Cooling air for a mower's engine comes down from a screen box and must reach the whole rear face of a cooler, 398 mm wide and 387 mm high, without drawing in chaff; 40 are needed a year. Measured from the cooler's rear face and lower edge, the box stands on a rim 390 mm up, is 442 mm wide and reaches from 38 to 288 mm back, 44 mm further in the middle, and weighs under 6 kg; the rim's opening lies 12 mm inside the box's outline. Below, from 13.5 mm under the cooler's edge, a cleaning flap closes the space, with its back 38 mm from the cooler at the sides and 85 mm in the middle, and the posts that carry everything are 458 mm apart over their outer faces.

All the air enters at the top, and the cooler takes it off on the way down. The duct can therefore taper: its back stands 296 mm from the cooler at the top and 38 mm at the foot, each 47 mm further in the middle. The duct's top is about 0.146 m², close to the cooler's 0.154 m², so the duct itself throttles little. The narrowest place is just above it: the rim's opening is only about 0.094 m², 61% of the cooler's face, though still more than the 0.080 m² of the fan's shroud, which is 320 mm across.

It is one sheet of 1.5 mm DC01 with four bends: two sides that follow on from the posts' outer faces, and a back of three facets. The facets match the box above and the flap below, and they stiffen the large back without ribs.

The front is open toward the cooler. The sides begin 10 mm behind the cooler's face, and their flat outer faces leave room for latch keepers.

The model, in FreeCAD:

```python
"""Duct. x forward, y left, z up, from the machine's datum: the cooler's rear face is x = -752, its lower edge z = 400 and its middle y = 0."""

import math
import FreeCAD as App
import Part
from FreeCAD import Vector

DECK_Y = 229
GUARD_T = 1.5
DUCT_FRONT, DUCT_TOP, DUCT_FOOT, DUCT_BOW = -762, (-1048, 790), (-790, 388), (47, 80)


def face_of(points):
    return Part.Face(Part.makePolygon([*points, points[0]]))


def folded(t, panels):
    """Sheet metal. panels: flat outlines on one face of the sheet, anticlockwise as seen from the side that the metal lies on.
    They stand in a row with parallel bends: the second side of each is the last side of the next."""
    radius = 1.5 * t
    along = (panels[0][2] - panels[0][1]).normalize()
    normals = [(b - a).cross(along).normalize() for a, b, c, d in panels]
    angles = [n.getAngle(m) for n, m in zip(normals, normals[1:])]
    backs = [radius * math.tan(angle / 2) for angle in angles]

    # the flat part of each panel, between its bends
    flats = []
    for (a, b, c, d), left, right in zip(panels, [0, *backs], [*backs, 0]):
        step = (b - a) * (1 / (b - a).cross(along).Length)  # 1 mm away from the bend, along the panel's edge
        flats.append([a + step * left, b - step * right, c - step * right, d + step * left])
    solids = [face_of(flat).extrude(normal * t) for flat, normal in zip(flats, normals)]

    # each bend is as long as the two flats have in common
    for one, other, up, next_up, angle in zip(flats, flats[1:], normals, normals[1:], angles):
        p = one[1] + along * max(0, (other[0] - one[1]).dot(along))
        q = one[2] - along * max(0, (one[2] - other[3]).dot(along))
        section = face_of([p, q, q + up * t, p + up * t])
        solids.append(section.revolve(p - up * radius, up.cross(next_up).normalize(), math.degrees(angle)))
    return solids[0].multiFuse(solids[1:]).removeSplitter()


def bowed(x, z, half=DECK_Y, bow=DUCT_BOW):
    """A wall of three facets across the machine that bows to the rear, from left to right."""
    return [Vector(x, half, z), Vector(x - bow[0], bow[1], z), Vector(x - bow[0], -bow[1], z), Vector(x, -half, z)]


def rear_shell(low, high, front):
    """The panels of a bowed wall with a return on each side."""
    low, high = ([Vector(front, ring[0].y, ring[0].z), *ring, Vector(front, ring[3].y, ring[3].z)] for ring in (low, high))
    return [[low[k], low[k + 1], high[k + 1], high[k]] for k in range(5)]


duct = folded(GUARD_T, rear_shell(bowed(*DUCT_FOOT), bowed(*DUCT_TOP), DUCT_FRONT))

result = duct
Part.show(result)
```
